- Rear half of the bony neck frill on a triceratops head. A matching face is glued onto its front.
- Datum: the head's turning axis; x to the rear, z from the ground.
- The rim passes (x 262, z 1092) at the crest and (100, 850) at the sides, where it is 258 mm from the middle.
- Between the halves lies a steel arc of 12.7 mm rod with a radius of about 200 mm. A 15.9 mm bar joins it from the skull at (-140, 938).
- 21 rounded knobs, 56.5 mm across and 44 mm thick, are glued evenly round the rim.
- It must fit the back of the head and clear the neck's seat, a sphere of 183 mm radius about (0, 748).
- Loads are its own weight and the head's slow motion.
- Outdoors, under a coating. 30 a year.

Steel inside carries the frill, so both halves can be light moulded foam. This one ends on the frill's curved middle sheet. The whole frill is 54 mm thick at its root and 32 mm near the rim, whose edge narrows to about 21 mm, and this is the rear share.

A V-shaped groove takes the steel arc. It guides the rod in as the halves close and leaves room for glue at its floor. The rod presses up to 1 mm into the flanks, where the foam gives. A round channel holds the bar.

The piece leaves its mould downward. Nine of the 21 knob seats come free that way, but the six on each side that lie more than 205 mm from the middle would lock it in. Two slides form them and draw out left and right. The root is hollowed to the head's surface and to the neck's sphere. The back carries the scales but no creases, as it is seldom seen.

The model, in CadQuery:

```python
"""Frill back."""

import math
import cadquery as cq

THICK = 12.7
FRILL_ROD = 12.7
RIB_BAR = 15.875
SKULL_TOP = 931.5
BROW_BACK = -140
FRILL_HOOP, FRILL_HOOP_SINK, FRILL_GROOVE = ((0.55, 0), (0.7, 7)), 7, 17  # crest and ends on the frill's sheet: from the root, rib
HEAD_ROWS = [  # in the head's frame
    (-505, 0, 57, 700, 946, 830, 2.3, 2.4),
    (-475, 0, 64, 679, 958, 830, 2.4, 2.6),
    (-410, 0, 73, 668, 962, 830, 2.6, 2.7),
    (-340, 0, 84, 664, 973, 830, 2.6, 2.7),
    (-280, 0, 98, 657, 994, 830, 2.9, 2.6),
    (-220, 0, 113, 646, 1016, 825, 3.6, 2.5),
    (-160, 0, 127, 634, 1028, 815, 3.8, 2.4),
    (-105, 0, 139, 619, 1030, 800, 3.3, 2.3),
    (-50, 0, 142, 600, 1010, 790, 2.5, 2.2),
    (0, 0, 134, 580, 992, 780, 2.2, 2.2),
]
HEAD_RELIEF = [
    ((-226, 942), 34, -12),  # eye socket
    ((-305, 950, -262, 980, -215, 992, -160, 975, -110, 975), 20, 13),  # brow
    ((-175, 1015, -120, 1022), 34, 13),  # boss of the horn
    ((-460, 925, -380, 935, -310, 945), 22, 7),  # ridge of the snout
    ((-420, 880, -330, 885), 35, -6),
    ((-190, 850, -205, 770), 52, 26),  # cheek
    ((-208, 758), 36, 26),
    ((-140, 765, -90, 770), 30, -14),  # hollow behind the cheek
    ((-465, 828, -400, 820, -345, 803, -295, 775), 16, 6),  # lip
]
FRILL_RIBS = [  # from the crest down one side: number, root (x, y, z), rim (x, y, z)
    (0, -70, 0, 962, 262, 0, 1092),
    (2, -78, 34, 954, 272, 94, 1064),
    (4, -92, 62, 936, 250, 180, 1016),
    (6, -115, 80, 905, 194, 242, 937),
    (8, -145, 88, 872, 100, 258, 850),
    (10, -180, 88, 842, -6, 229, 794),
    (10.6, -190, 88, 834, -40, 214, 790),
]
FRILL_ROOT_T, FRILL_RIM_T, FRILL_SAG = 54, 32, 10
KNOBS, KNOB_D, KNOB_T, KNOB_OUT = 21, 56.5, 44, -1
FRILL_RELIEF = [
    ((-110, 981, -23, 970, 71, 969, 151, 977, 205, 993), 15, 13),  # ridge that runs back from the brow
    ((-70, 815, 0, 822, 85, 868, 170, 945, 225, 1020, 245, 1085), 19, 11),  # bead inside the rim
]
FRILL_GRAIN, FRILL_SCALE_TOP = [(0, 19, 25), (0.78, 19, 27), (0.86, 40, 12), (1, 40, 12)], 0.55  # the rim is ribbed
GROOVE = 2.4  # depth of the lines between scales
HEAD_SEAT = 183
HEAD_SEAT_Z = 748


def running(steps):
    """The running total of the steps, from 0."""
    run = [0]
    for step in steps:
        run.append(run[-1] + step)
    return run


def rolls(seed):
    """Random numbers from 0 to 1, by the Mersenne Twister."""
    word, state = 0xFFFFFFFF, [19650218]
    for k in range(1, 624):
        state.append((1812433253 * (state[-1] ^ (state[-1] >> 30)) + k) & word)
    for k in (*range(1, 624), 1):
        state[k] = ((state[k] ^ ((state[k - 1] ^ (state[k - 1] >> 30)) * 1664525)) + seed) & word
        if k == 623:
            state[0] = state[623]
    for k in (*range(2, 624), 1):
        state[k] = ((state[k] ^ ((state[k - 1] ^ (state[k - 1] >> 30)) * 1566083941)) - k) & word
        if k == 623:
            state[0] = state[623]
    state[0] = 0x80000000
    while True:
        drawn = []
        for k in range(624):
            y = (state[k] & 0x80000000) | (state[(k + 1) % 624] & 0x7FFFFFFF)
            state[k] = state[(k + 397) % 624] ^ (y >> 1) ^ (0x9908B0DF if y & 1 else 0)
            y = state[k]
            y ^= y >> 11
            y ^= (y << 7) & 0x9D2C5680
            y ^= (y << 15) & 0xEFC60000
            y ^= y >> 18
            drawn.append(y)
        for a, b in zip(drawn[::2], drawn[1::2]):
            yield ((a >> 5) * 67108864 + (b >> 6)) / 9007199254740992


def through(rows, station):
    """The row at a station, on curves that pass through the given rows and never overshoot them."""
    k = min(max(sum(row[0] <= station for row in rows) - 1, 0), len(rows) - 2)
    near = [(rows[i], rows[i + 1]) for i in (max(k - 1, 0), k, min(k + 1, len(rows) - 2))]
    step = rows[k + 1][0] - rows[k][0]
    t, out = (station - rows[k][0]) / step, []
    for column in range(1, len(rows[k])):
        before, here, after = ((b[column] - a[column]) / (b[0] - a[0]) for a, b in near)
        p, q = (2 * rate * here / (rate + here) if rate * here > 0 else 0 for rate in (before, after))
        out.append(rows[k][column] + step * (here * t * t * (3 - 2 * t) + p * t * (1 - t) ** 2 + q * t * t * (t - 1)))
    return out


def rise(relief, x, z):
    """How far the swellings and folds lift the hide at a place of the side view."""
    total = 0
    for line, width, height in relief:
        spots, spot = [complex(*pair) for pair in zip(line[::2], line[1::2])], complex(x, z)
        feet = [a + (b - a) * min(max(((spot - a) / (b - a)).real, 0), 1) for a, b in zip(spots, spots[1:])]
        total += height * math.exp(-(min(abs(spot - foot) for foot in feet or spots) / width) ** 2)
    return total


def hull(rows, relief=()):
    """The sculpted surface through rows, as a function of the station and the turn (0 to 1) round it."""
    def point(station, turn, inset=0):
        middle, half, low, high, widest, above, below = through(rows, station)
        across, up = math.sin(math.tau * turn), math.cos(math.tau * turn)
        height, power = (high - widest, above) if up > 0 else (widest - low, below)
        radius = (abs(across / half) ** power + abs(up / height) ** power) ** (-1 / power)
        radius += rise(relief, station, widest + radius * up) - inset
        return cq.Vector(station, middle + radius * across, widest + radius * up)
    return point


def frill_sheet(along, rib):
    """The frill's middle sheet from root (0) to rim (1), on a rib counted from the crest, and its outward direction."""
    def spot(t, k):
        row = through([(-r[0], r[1], -r[2], r[3], r[4], -r[5], r[6]) for r in FRILL_RIBS[:0:-1]] + FRILL_RIBS, k)
        return cq.Vector(*row[:3]) * (1 - t) + cq.Vector(*row[3:]) * t
    out = (spot(1, rib) - spot(0, rib)).cross(spot(along, rib + 0.2) - spot(along, rib - 0.2)).normalized()
    return spot(along, rib) - out * (FRILL_SAG * 4 * along * (1 - along)), out


def frill_hull(along, turn, inset=0):
    """The frill's surface: over its face from the crest to one edge, back underneath, and over the other half of its face."""
    phase = math.tau * turn
    middle, out = frill_sheet(along, FRILL_RIBS[-1][0] * math.sin(phase))
    half = (FRILL_ROOT_T + (FRILL_RIM_T - FRILL_ROOT_T) * along) / 2 + rise(FRILL_RELIEF, middle.x, middle.z) * (math.cos(phase) > 0)
    return middle + out * ((half * (1 - 0.35 * along ** 30) - inset) * math.tanh(5 * math.cos(phase)))


def scale_rows(point, start, end, grain):
    """Stations of the lines between the rows of scales, evenly spaced over the surface."""
    fine = [start + (end - start) * k / 120 for k in range(121)]
    rings = [[point(station, k / 8) for k in range(8)] for station in fine]
    run = running(sum((p - q).Length for p, q in zip(a, b)) / 8 / through(grain, s)[0] for a, b, s in zip(rings, rings[1:], fine))
    count = round(run[-1])
    return [start, *(through(list(zip(run, fine)), run[-1] * k / count)[0] for k in range(1, count)), end]


def scale_cuts(point, station, length, stagger, dice):
    """Turns at which one row is parted into scales of about that length."""
    ring = [point(station, k / 96) for k in range(97)]
    run = running((a - b).Length for a, b in zip(ring, ring[1:]))
    count, table = max(round(run[-1] / length), 6), [(s, k / 96) for k, s in enumerate(run)]
    return [through(table, run[-1] * (k + 0.25 + stagger + (-0.2 + 0.4 * next(dice))) / count)[0] for k in range(count)]


def one_scale(rim, share):
    """A flat-topped scale on a rim of corners: its top, that share of its width, and its flanks, all plane."""
    centre = sum(rim, cq.Vector()) * (1 / len(rim))
    normal = sum(((p - centre).cross(q - centre) for p, q in zip(rim, rim[1:] + rim[:1])), cq.Vector()).normalized()
    height = max(GROOVE, max((p - centre).dot(normal) for p in rim) + GROOVE / 3)
    apex = centre + normal * (height / (1 - share))
    top = [apex + (p - apex) * (height * share / (1 - share) / (apex - p).dot(normal)) for p in rim]
    return [top, *([rim[k - 1], rim[k], top[k], top[k - 1]] for k in range(len(rim)))]


def scale_corners(point, stations, cuts, grain):
    """For each line between two rows, its corners by their turn. They zigzag, which makes the scales six-sided."""
    lines = []
    for k, station in enumerate(stations):
        marks = sorted((turn, row) for row in (k - 1, k) if 0 <= row < len(cuts) for turn in cuts[row])
        along, around = through(grain, station)
        pitch = (stations[k + 1] - stations[k - 1]) / 2 if 0 < k < len(cuts) else 0
        lines.append({})
        for (before, _), (turn, row), (after, _) in zip(marks[-1:] + marks, marks, marks[1:] + marks[:1]):
            behind, ahead = (turn - before) % 1 * len(marks), (after - turn) % 1 * len(marks)
            zigzag = (1 if row == k else -1) * min(behind, ahead, 1) * min(along / around, around / along) ** 2 / 4
            wave = 0.35 * math.sin(4 * math.tau * turn + k / 2.5) * min(k, len(cuts) - k, 3) / 3
            spread = (max(0.3 - behind, 0) - max(0.3 - ahead, 0)) / len(marks) / 2
            lines[k][turn] = point(station + pitch * (zigzag + wave), turn + spread, GROOVE)
    return lines


def end_faces(ring):
    """What closes a ring of corners: one face if it is plane, else a strip of triangles."""
    corners = list(ring.values())
    if any(max(values) - min(values) < 1e-6 for values in zip(*(corner.toTuple() for corner in corners))):
        return [corners]
    turns = sorted(ring, key=lambda turn: math.sin(math.tau * turn))
    last, strip = {True: turns[0], False: turns[0]}, []
    for turn in turns[1:]:
        if last[True] != last[False]:
            strip.append([ring[last[True]], ring[last[False]], ring[turn]])
        last[math.cos(math.tau * turn) > 0] = turn
    return strip


def sewn(faces):
    return cq.Solid.makeSolid(cq.Shell.makeShell([cq.Face.makeFromWires(cq.Wire.makePolygon(corners, close=True)) for corners in faces]))


def scaled(point, start, end, grain, share):
    """The solid inside a sculpted surface between two stations, covered with scales."""
    dice, stations = rolls(3), scale_rows(point, start, end, grain)
    middles = [(a + b) / 2 for a, b in zip(stations, stations[1:])]
    cuts = [scale_cuts(point, middle, through(grain, middle)[1], 0.5 * (k % 2), dice) for k, middle in enumerate(middles)]
    lines = scale_corners(point, stations, cuts, grain)
    faces = end_faces(lines[0]) + end_faces(lines[-1])
    for row, turns in enumerate(cuts):
        for a, b in zip(turns, turns[1:] + turns[:1]):
            near, far = ([line[t] for t in sorted(line, key=lambda t: (t - a) % 1) if (t - a) % 1 <= (b - a) % 1] for line in lines[row:row + 2])
            faces += one_scale(far + near[::-1], share)
    return sewn(faces)


def bare(point, start, end, steps, inset=GROOVE, round_steps=48):
    """The same solid at the level of its grooves, without scales: the seat of what is glued onto it."""
    rings = [{(j + 0.5) / round_steps: point(start + (end - start) * k / steps, (j + 0.5) / round_steps, inset) for j in range(round_steps)} for k in range(steps + 1)]
    faces = end_faces(rings[0]) + end_faces(rings[-1])
    for near, far in zip(rings, rings[1:]):
        a, b = list(near.values()), list(far.values())
        faces += [corners for j in range(round_steps) for corners in ([a[j - 1], a[j], b[j]], [a[j - 1], b[j], b[j - 1]])]
    return sewn(faces)


def wedge(rings):
    """A solid through a row of triangles."""
    return sewn([rings[0], rings[-1], *(corners for a, b in zip(rings, rings[1:]) for j in range(3) for corners in ([a[j - 1], a[j], b[j]], [a[j - 1], b[j], b[j - 1]]))])


FAR = 2000
SKULL = hull(HEAD_ROWS, HEAD_RELIEF)


def head_seat():
    """In the head's frame. The sphere's poles lie where the hide is open."""
    return cq.Workplane(cq.Plane((0, 0, HEAD_SEAT_Z), (0, 0, -1), (1, 0, 0))).sphere(HEAD_SEAT).val()


def knob_places():
    """Evenly spaced round the rim; x points out of the rim, z out of the frill's face."""
    ribs = [FRILL_RIBS[-2][0] * (k / 50 - 1) for k in range(101)]
    rim = [frill_sheet(1, rib)[0] for rib in ribs]
    run, places = running((a - b).Length for a, b in zip(rim, rim[1:])), []
    for k in range(KNOBS):
        rib = through(list(zip(run, ribs)), run[-1] * k / (KNOBS - 1))[0]
        middle, face = frill_sheet(1, rib)
        outward = (frill_sheet(1, rib + 0.2)[0] - frill_sheet(1, rib - 0.2)[0]).cross(face).normalized()
        places.append(cq.Location(cq.Plane(middle + outward * KNOB_OUT, outward, face)))
    return places


def frill_side():
    """All that lies under the frill's middle sheet, which runs on a little past its edges."""
    edge = FRILL_RIBS[-1][0] + 0.5
    sheet = [[frill_sheet(1.25 * i / 8 - 0.05, edge * (j / 11 - 1))[0] for j in range(23)] for i in range(9)]
    faces = [corners for a, b in zip(sheet, sheet[1:]) for j in range(22) for corners in ([a[j], a[j + 1], b[j + 1]], [a[j], b[j + 1], b[j]])]
    rim = sheet[0] + [row[-1] for row in sheet[1:-1]] + sheet[-1][::-1] + [row[0] for row in sheet[-2:0:-1]]
    lid = [cq.Vector(corner.x, corner.y, -FAR) for corner in rim]
    return sewn([*faces, lid, *([rim[k - 1], rim[k], lid[k], lid[k - 1]] for k in range(len(rim)))])


def hoop_groove():
    """A V for the frill's hoop, open toward the parting."""
    plane, radius, angle, _ = frill_hoop()
    depth, rings = 0.6 * FRILL_ROD, []
    for share in (k / 12 - 0.01 * (1 - k / 6) for k in range(13)):
        turn = math.radians(angle * (2 * share - 1))
        ray = plane.xDir * math.cos(turn) + plane.yDir * math.sin(turn)
        along = plane.yDir * math.cos(turn) - plane.xDir * math.sin(turn)
        spot = plane.origin + ray * radius
        out = frill_sheet(FRILL_HOOP[0][0], FRILL_HOOP[1][1] * (2 * share - 1))[1] * -1
        foot, aside = spot - out * (FRILL_GROOVE - depth), along.cross(out).normalized() * FRILL_GROOVE
        rings.append([foot - aside, foot + aside, spot + out * depth])
    return wedge(rings)


def make_frill_knob():
    return (
        cq.Workplane("XZ")
        .moveTo(0, -KNOB_T / 2)
        .ellipseArc(KNOB_D / 2, KNOB_T / 2, -90, 90)
        .close()
        .revolve(360, (0, 0, 0), (0, 1, 0))
        .val()
    )


def frill_hoop():
    """The arc that follows the frill's middle sheet through its crest and down both sides: its plane, radius, half angle and crest."""
    crest, foot = (middle - out * FRILL_HOOP_SINK for middle, out in (frill_sheet(*place) for place in FRILL_HOOP))
    up = crest - cq.Vector(foot.x, 0, foot.z)
    radius = round((up.Length ** 2 + foot.y ** 2) / (2 * up.Length))
    angle = round(math.degrees(math.acos(1 - up.Length / radius)))
    plane = cq.Plane(crest - up.normalized() * radius, up, up.cross(cq.Vector(0, 1, 0)))
    return plane, radius, angle, crest


def crest_rib():
    """From the skull up to the crest of the frill's hoop, which lies against its end."""
    start = cq.Vector(BROW_BACK, 0, SKULL_TOP + THICK / 2)
    span = frill_hoop()[3] - start
    return start, span.normalized(), span.Length - FRILL_ROD / 2


# The hoop and its rib lie in grooves between the frill's face and its back.
start, way, length = crest_rib()
rib = cq.Solid.makeCylinder(RIB_BAR / 2, length + FRILL_ROD, start, way)
knob = make_frill_knob()
knobs = [knob.moved(place) for place in knob_places()]
seats = [bare(SKULL, -260, HEAD_ROWS[-1][0], 16), head_seat()]

side = frill_side().cut(*seats, hoop_groove(), rib, *knobs)
back = scaled(frill_hull, 0, 1, FRILL_GRAIN, FRILL_SCALE_TOP).intersect(side)

# crumbs that a seat cuts loose are dropped
result = cq.Workplane(obj=max(back.Solids(), key=lambda solid: solid.Volume())).clean()
```
